This plate is the frame of a small round indoor robot base and carries 2 kg of the owner's boards, centred, on M3 and M4 screws. From the plate's origin, with x across and y to the rear, two wheels of 66 mm diameter and 27 mm width stand at x ±83, y 49; the plate's underside lies 19.5 mm above their axle. Two drive brackets below, with outer faces at x ±60.5, have tapped M3 holes at x ±28 and ±52, y 34 and 64, and a caster takes M3 screws at x ±15.25, y -57.75 and -82.25. Plugs 16 x 6 mm must pass up through the plate. It must stay within 240 x 220 mm, weigh little, and survive handling in classrooms; 3,000 are needed a year.

The load is small: 20 N on the 92 mm between bracket and caster screws gives 460 N mm, under 5 MPa in a plate 2 mm thick with about 155 mm of width left between its slots. Aluminium 5052 keeps it light. Flat laser cutting makes every hole in one pass, and matt powder coat takes the scratches.

The outline is a nose arc of R95.5 and a tail arc of R114, 205.5 mm long. Wheel notches 65 mm long leave 5.9 mm before and behind the tyre at the underside. Their inner edges at x ±63 cover the brackets and clear the tyres by 6.5 mm.

Fixed screws get 3.4 mm holes. Spare holes are 3.2 and 4.2 mm, so M3 and M4 still pass after coating. None of them, and neither of the two short slots at x ±33.5, y 87.5, lies between x ±18.5 and ±60.5 at y 29 to 69: the brackets' feet, 3 mm thick, lie against the underside there and would stop the screw. Four diagonal slots take square boards with hole pitches of about 23 to 44 mm. Cable slots of 26 x 10 and 20 x 12 mm pass the plugs.

The part in CadQuery (millimetres):

```python
"""Deck."""

from math import cos, radians, sin
import cadquery as cq

M3_CLEAR = 3.4
AXLE_Y = 49
SWIVEL_Y = -70
DECK_T = 2
NOSE_R, NOSE_Y, TAIL_R = 95.5, 4, 114
NOTCH_X, NOTCH_L, TIP_R, NOTCH_R = 63, 65, 2, 1.5
MID_SLOT = (26, 10)
SIDE_SLOT, SIDE_SLOT_AT = (20, 12), (63.5, -14)
SLOT_W, RAY_L, RAY_AT, RAY_CORNER = 3.2, 18.5, 23.5, 1
SHORT_SLOT_L, SHORT_SLOTS = 8, [(33.5, 87.5)]  # like the spare holes, clear of the brackets' feet
SPARE_D, LARGE_D = 3.2, 4.2  # M3 and M4 still pass after the powder coat
NOSE_RING, NOSE_ANGLES = 85, (0, -57.5, -73.5)
TAIL_RING, TAIL_ANGLES = 103, (61, 90, 119)
SPARE_PAIRS = [(57.2, 23.3), (48.2, 23.3), (44.6, 26.4), (44.6, -26.6), (5.8, -65), (5.8, -76.5)]
LARGE_PAIRS = [(19.3, -71), (30.5, 25.4), (30.5, -43)]
SPARE_SINGLES = [(-12, 49), (-46.8, 13.8), (-31, 16.5), (-31, -11.7), (-46.5, -39.5), (-29.6, -32),
                 (-22, -27.8), (37, -27.8), (37, 21.4), (-12.7, -37.2), (46.5, -37.2), (21, -27.3), (21.5, -15),
                 (21.5, 12.8), (42.4, 13.8), (46.5, 12.2), (42.6, -39.5)]
FOOT_X, FOOT_PITCH = 40, (24, 30)
CASTER_PITCH = (30.5, 24.5)


def polar(radius, angle):
    return radius * cos(radians(angle)), radius * sin(radians(angle))


def both_sides(points):
    return [(side * x, y) for x, y in points for side in (1, -1)]


def grid(centre, pitch):
    return [(centre[0] + i * pitch[0] / 2, centre[1] + j * pitch[1] / 2) for i in (-1, 1) for j in (-1, 1)]


FOOT_HOLES = grid((FOOT_X, 0), FOOT_PITCH)
CASTER_HOLES = grid((0, 0), CASTER_PITCH)


def deck_holes():
    """Every round hole in the deck: (x, y, diameter)."""
    screws = both_sides([(x, y + AXLE_Y) for x, y in FOOT_HOLES]) + [(x, y + SWIVEL_Y) for x, y in CASTER_HOLES]
    spare = both_sides(SPARE_PAIRS + [polar(NOSE_RING, a) for a in NOSE_ANGLES]) + [polar(TAIL_RING, a) for a in TAIL_ANGLES] + SPARE_SINGLES
    return [(*at, d) for points, d in ((screws, M3_CLEAR), (spare, SPARE_D), (both_sides(LARGE_PAIRS), LARGE_D)) for at in points]


front, rear = AXLE_Y - NOTCH_L / 2, AXLE_Y + NOTCH_L / 2
nose_x, tail_x = (NOSE_R**2 - (front - NOSE_Y) ** 2) ** 0.5, (TAIL_R**2 - rear**2) ** 0.5
deck = (
    cq.Workplane("XY")
    .moveTo(-nose_x, front)
    .threePointArc((0, NOSE_Y - NOSE_R), (nose_x, front))
    .lineTo(NOTCH_X, front)  # wheel notches
    .lineTo(NOTCH_X, rear)
    .lineTo(tail_x, rear)
    .threePointArc((0, TAIL_R), (-tail_x, rear))
    .lineTo(-NOTCH_X, rear)
    .lineTo(-NOTCH_X, front)
    .close()
    .extrude(DECK_T)
)
deck = deck.edges("|Z").filter(lambda e: abs(e.Center().x) > NOTCH_X + 1).fillet(TIP_R)
deck = deck.edges("|Z").filter(lambda e: abs(abs(e.Center().x) - NOTCH_X) < 0.01).fillet(NOTCH_R)

# cable slots
deck = deck.pushPoints([(0, 0)]).slot2D(*MID_SLOT).cutBlind(DECK_T)
deck = deck.pushPoints([SIDE_SLOT_AT]).slot2D(*SIDE_SLOT).cutBlind(DECK_T)

# slots for square boards
ray = (
    cq.Workplane("XY", origin=(RAY_AT, 0, 0))
    .box(RAY_L, SLOT_W, DECK_T, centered=(True, True, False))
    .edges("|Z")
    .fillet(RAY_CORNER)
)
for angle in (45, 135, 225, 315):
    deck = deck.cut(ray.rotate((0, 0, 0), (0, 0, 1), angle))
deck = deck.pushPoints(both_sides(SHORT_SLOTS)).slot2D(SHORT_SLOT_L, SLOT_W, 90).cutBlind(DECK_T)

for d in (M3_CLEAR, SPARE_D, LARGE_D):
    deck = deck.pushPoints([(x, y) for x, y, size in deck_holes() if size == d]).circle(d / 2).cutBlind(DECK_T)

result = deck
```
